Wheel-side half of a small greased gearbox, also sold as a spare. From the axle line at the seam, x toward the motor, z outward:

- Outer face at z 9.4. Seam outline 22.4 high, x −11.2 to 25.8, then a motor cradle to x 37.
- A 5.4 mm plastic shaft turns at 110 rpm at x 0, under up to 8 N. Its gear's shoulder is at z 8.05.
- A fixed steel pin, 2 × 18 ±0.5, stands at x 11.25 from z −8.2. The gear on it ends at z 7.8. Both gears need 0.15 float.
- Customer's pip on the face at x 11.25: 4 mm across, 2 high.
- 3 mm cross holes at (20.5, ±8.75).
- Rear tab 5 mm wide, out to x −16.2, half of its 2.6 thickness on each half, with a 2.6 mm hole at x −13.7.
- Countersunk 2 mm screws, heads 3.6, at (23.2, ±5.7).
- Locating holes 1.62 mm in the other half at (−8.8, ±8.8) and (24, ±9.3).
- Motor 20 mm round, 15 over flats, 6 mm nose at x 25.8; a 1 mm elastic strap hooks on at x 31.6.
- 200,000 yearly.

The shaft needs more bearing length than a thin moulded wall gives. The wall is 1.2 mm, and a collar 0.6 mm high round the hole brings the bore to 1.8 mm. It is 5.6 mm wide, 0.2 over the shaft. At 8 N, with 1.5 mm left beyond the chamfer, the pressure is 8/(5.4 × 1.5) = 1 MPa, which greased ABS can bear at this speed.

The longest steel pin ends at z 10.3, outside the face. Its hole therefore runs on to 10.45, up inside the customer's pip, and the pin is never pinched when the halves close. A low boss at z 7.95 gives the gear on it 0.15 mm of float.

Four 1.5 mm pegs with tapered tips find the other half before the screws go in. The screw heads sink into the face. The cross holes start at 3.3 mm at the seam, and the draft narrows them to 3.1 at the face, where a full-size M3 screw, up to 2.98, still passes. From 3.1 at the seam they would end at 2.9, and it would bind. The other half's designer is asked for the same 3.3 at the seam. Half of the motor's cradle and the strap's hook are moulded on, with 0.6° of draft on the walls. There is also a rear tab with a 2.6 mm hole.

The part in build123d (millimetres):

```python
"""Outer housing."""

import math
from build123d import *

DRAFT = 0.6
BOTTOM = (Align.CENTER, Align.CENTER, Align.MIN)
BOX_REAR, BOX_FRONT, BOX_H, BOX_W, BOX_R, BOX_EDGE, WALL = -11.2, 25.8, 22.4, 18.8, 4, 0.6, 1.2
FLOOR = BOX_W / 2 - WALL
CRADLE_END, CRADLE_WALL, CRADLE_PLAY = 37, 1, 0.1
TAB_L, TAB_W, TAB_T, TAB_HOLE = 5, 5, 2.6, 2.6
CROSS_HOLE, CROSS_AT = 3, [(20.5, s * 8.75) for s in (1, -1)]
BOX_SCREW_D = 2
BOX_SCREW_HEAD = 3.6
BOX_SCREW_AT = [(23.2, s * 5.7) for s in (1, -1)]
PEG_D, PEG_H, PEG_AT = 1.5, 2, [(x, s * y) for x, y in ((-8.8, 8.8), (24, 9.3)) for s in (1, -1)]
HOOK_X, HOOK_L, HOOK_W, HOOK_LIP, HOOK_UNDER, HOOK_TOP = 31.6, 3, 4, 1, 9.8, 10.9
PIP_D, PIP_H, COLLAR_D, COLLAR_H = 4, 2, 7.6, 0.6
SHAFT_D = 5.4
RUN = 0.2
END_PLAY = 0.15
SHAFT_BORE = SHAFT_D + RUN
PIN_D = 2
PIN_L = 18
PIN_BOSS = 4.4
PIN_OVER = 0.5  # ISO 2338 lets the pin be so much longer or shorter
PIN_END = PIN_L + PIN_OVER - FLOOR + END_PLAY  # the floor of the hole that the gear pin's outer end stands in
MODULE = 0.5
FAST_PINION, FAST_WHEEL = (9, 0.4, 0.9, 1.45), (36, -0.4, 1.27, 1.25)
CENTRES = MODULE * (FAST_PINION[0] + FAST_WHEEL[0]) / 2
CROWN_Z = (-5.8, -4.25, -3.05, 1.3)  # levels of the crown gear, which shares the pin; here they only set where the second gear begins
SECOND_Z = (CROWN_Z[3] + END_PLAY, 3.5, 5.1, 7.8)
MOTOR_D = 20
MOTOR_FLATS = 15
NOSE_D = 6


def rods(spots, d, z0, z1, draft=0, mode=Mode.ADD):
    """Round pins or holes at the spots, d across at z0 and narrowing by the draft toward z1."""
    h = abs(z1 - z0)
    with Locations(*[Location((x, y, z0), (0 if z1 > z0 else 180, 0, 0)) for x, y in spots]):
        if draft:
            Cone(d / 2, d / 2 - h * math.tan(math.radians(draft)), h, align=BOTTOM, mode=mode)
        else:
            Cylinder(d / 2, h, align=BOTTOM, mode=mode)


def block(x0, x1, y0, y1, z0, z1, mode=Mode.ADD):
    with Locations(((x0 + x1) / 2, (y0 + y1) / 2, (z0 + z1) / 2)):
        Box(abs(x1 - x0), abs(y1 - y0), abs(z1 - z0), mode=mode)


def flatted(d, flats, plane=Plane.XY):
    """A circle with two flats."""
    with BuildSketch(plane) as section:
        Circle(d / 2)
        Rectangle(2 * d, flats, mode=Mode.INTERSECT)
    return section.sketch


ORIGIN = [(0, 0)]
CRADLE_FLAT = MOTOR_FLATS / 2 + CRADLE_PLAY + CRADLE_WALL


def cradle_body(grow, x0, x1):
    """Half the motor's section, grown, from x0 to x1, with draft on both ends."""
    with BuildPart() as body:
        extrude(flatted(MOTOR_D + 2 * grow, MOTOR_FLATS + 2 * grow, Plane.YZ.offset(x0)), x1 - x0)
        with BuildSketch():
            with Locations(((x0 + x1) / 2, 0)):
                Rectangle(x1 - x0, 2 * MOTOR_D)
        extrude(amount=MOTOR_D, taper=DRAFT, mode=Mode.INTERSECT)
    return body.part


def gear_room():
    """The hollow of a housing half, round the bosses in its corners."""
    with BuildPart() as room:
        with BuildSketch() as plan:
            with Locations(((BOX_REAR + BOX_FRONT) / 2, 0)):
                Rectangle(BOX_FRONT - BOX_REAR - 2 * WALL, BOX_H - 2 * WALL)
            for spots, radius in ((CROSS_AT, 2.5), (BOX_SCREW_AT, 2.1), (PEG_AT[:2], 1.85), (PEG_AT[2:], 2.4)):
                with Locations(*spots):
                    Circle(radius, mode=Mode.SUBTRACT)
            fillet(plan.vertices(), 0.6)
        extrude(amount=FLOOR, taper=DRAFT)
    return room.part


def motor_room():
    """The cradle's hollow, and the seat of the motor's nose."""
    with BuildPart() as room:
        add(cradle_body(CRADLE_PLAY, BOX_FRONT - 0.05, CRADLE_END + 2))
        with Locations((BOX_FRONT - WALL / 2, 0, 0)):
            Cylinder(NOSE_D / 2 + 0.05, 3 * WALL, rotation=(0, 90, 0))
        split(bisect_by=Plane.XY)
        block(HOOK_X - HOOK_LIP - 0.2, HOOK_X, -HOOK_W / 2, HOOK_W / 2, 0, HOOK_UNDER)  # the window under the hook's lip
    return room.part


def housing_half():
    """What both halves share; the seam lies at z = 0."""
    with BuildPart() as half:
        with BuildSketch() as plan:
            with Locations(((BOX_REAR + BOX_FRONT) / 2, 0)):
                Rectangle(BOX_FRONT - BOX_REAR, BOX_H)
            fillet(plan.vertices().group_by(Axis.X)[0], BOX_R)
        extrude(amount=BOX_W / 2, taper=DRAFT)
        fillet(half.faces().sort_by(Axis.Z)[-1].edges().filter_by(lambda e: e.center().X < BOX_FRONT - 1), BOX_EDGE)
        add(cradle_body(CRADLE_PLAY + CRADLE_WALL, BOX_FRONT - WALL / 2, CRADLE_END))
        block(BOX_REAR - TAB_L, BOX_REAR + WALL / 2, -TAB_W / 2, TAB_W / 2, 0, TAB_T / 2)
        with BuildSketch(Plane.XZ):  # the strap's hook, ramped toward the motor
            Polygon((HOOK_X, CRADLE_FLAT - 0.5), (HOOK_X + HOOK_L, CRADLE_FLAT - 0.5), (HOOK_X + HOOK_L, CRADLE_FLAT + 0.6), (HOOK_X + 1, HOOK_TOP),
                    (HOOK_X - HOOK_LIP + 0.3, HOOK_TOP), (HOOK_X - HOOK_LIP, HOOK_TOP - 0.3), (HOOK_X - HOOK_LIP, HOOK_UNDER), (HOOK_X, HOOK_UNDER), align=None)
        extrude(amount=HOOK_W / 2, both=True)
        add([gear_room(), motor_room()], mode=Mode.SUBTRACT)
        rods([(BOX_REAR - TAB_L / 2, 0)], TAB_HOLE, 0, TAB_T, mode=Mode.SUBTRACT)
        rods(CROSS_AT, CROSS_HOLE + 0.3, 0, BOX_W / 2, DRAFT, Mode.SUBTRACT)  # the draft leaves 3.1 at the face, which clears an M3 screw
    return half.part


face, sink = BOX_W / 2, (BOX_SCREW_HEAD - BOX_SCREW_D - RUN) / 2
with BuildPart() as half:
    add(housing_half())
    rods(ORIGIN, COLLAR_D, face, face + COLLAR_H, 15)
    rods(ORIGIN, SHAFT_BORE, FLOOR, face + COLLAR_H, mode=Mode.SUBTRACT)
    rods(ORIGIN, SHAFT_BORE + 0.6, FLOOR, FLOOR + 0.3, 45, Mode.SUBTRACT)
    rods([(CENTRES, 0)], PIP_D, face, face + PIP_H, 2)
    fillet(half.edges().sort_by(Axis.Z)[-1], 0.4)
    rods([(CENTRES, 0)], PIN_BOSS, FLOOR, SECOND_Z[3] + END_PLAY, 10)  # thrust face
    rods([(CENTRES, 0)], PIN_D + 0.05, 0, PIN_END, mode=Mode.SUBTRACT)
    rods([(CENTRES, 0)], PIN_D + 0.6, SECOND_Z[3] + END_PLAY, FLOOR + 0.1, 45, Mode.SUBTRACT)
    rods(PEG_AT, PEG_D, 0, 0.3 - PEG_H)
    rods(PEG_AT, PEG_D, 0.3 - PEG_H, -PEG_H, 35)
    rods(BOX_SCREW_AT, BOX_SCREW_D + RUN + 0.1, 0, face, DRAFT, Mode.SUBTRACT)
    rods(BOX_SCREW_AT, BOX_SCREW_HEAD, face, face - sink, 45, Mode.SUBTRACT)

result = half.part
```
